In a 3 kW laser head, the collimating lens sits in a round cell that two screws push sideways by up to 0.5 mm to centre the beam, and something has to hold the cell down on its seat whichever way the head is turned. The cell is 36 mm across with a 27 mm opening on top, and lies in a 37 mm bore; 27 mm above its top face is the flat end of the fibre socket's spigot, which closes the bore. The light passes down the middle and must not be touched, and 60 pieces are needed a year.

The cell must be held but not clamped, or the screws couldn't shift it. A loose ring between cell and socket does that. It is 26.9 mm long in a 27 mm gap. The 0.1 mm of play lets the cell slide, yet tips it by no more than 0.1/36, about 0.16°.

The outside is 36 mm, so it drops into the 37 mm bore with 0.5 mm all round and can follow the cell. The bore is 30 mm, wider than the cell's 27 mm opening. With cell and ring each off centre by 0.5 mm in opposite directions, its edge is still 0.5 mm outside the opening. That leaves a 3 mm wall, standing on the cell's rim.

Drawn aluminium tube is near this size already, so the ring is only faced and parted off on the lathe, then anodised black. Length is the one dimension that needs care.

The model, in CadQuery:

```python
"""Lens spacer. It keeps the collimator's cell on its seat, free to slide sideways."""

import cadquery as cq

HEAD_Z = (-90, 50)
LENS_T = 5.5
COLLIMATOR_Z = 11
COLLIMATOR_D = 36
COLLIMATOR_CELL = (3, 3.5)
SOCKET_SPIGOT = 3
COLLIMATOR_TOP = COLLIMATOR_Z + LENS_T + COLLIMATOR_CELL[1]
SPACER_OUTSIDE, SPACER_BORE, SPACER_L = COLLIMATOR_D, 30, HEAD_Z[1] - SOCKET_SPIGOT - COLLIMATOR_TOP - 0.1

result = (
    cq.Workplane("XY")
    .circle(SPACER_OUTSIDE / 2)
    .circle(SPACER_BORE / 2)
    .extrude(SPACER_L)
)
```
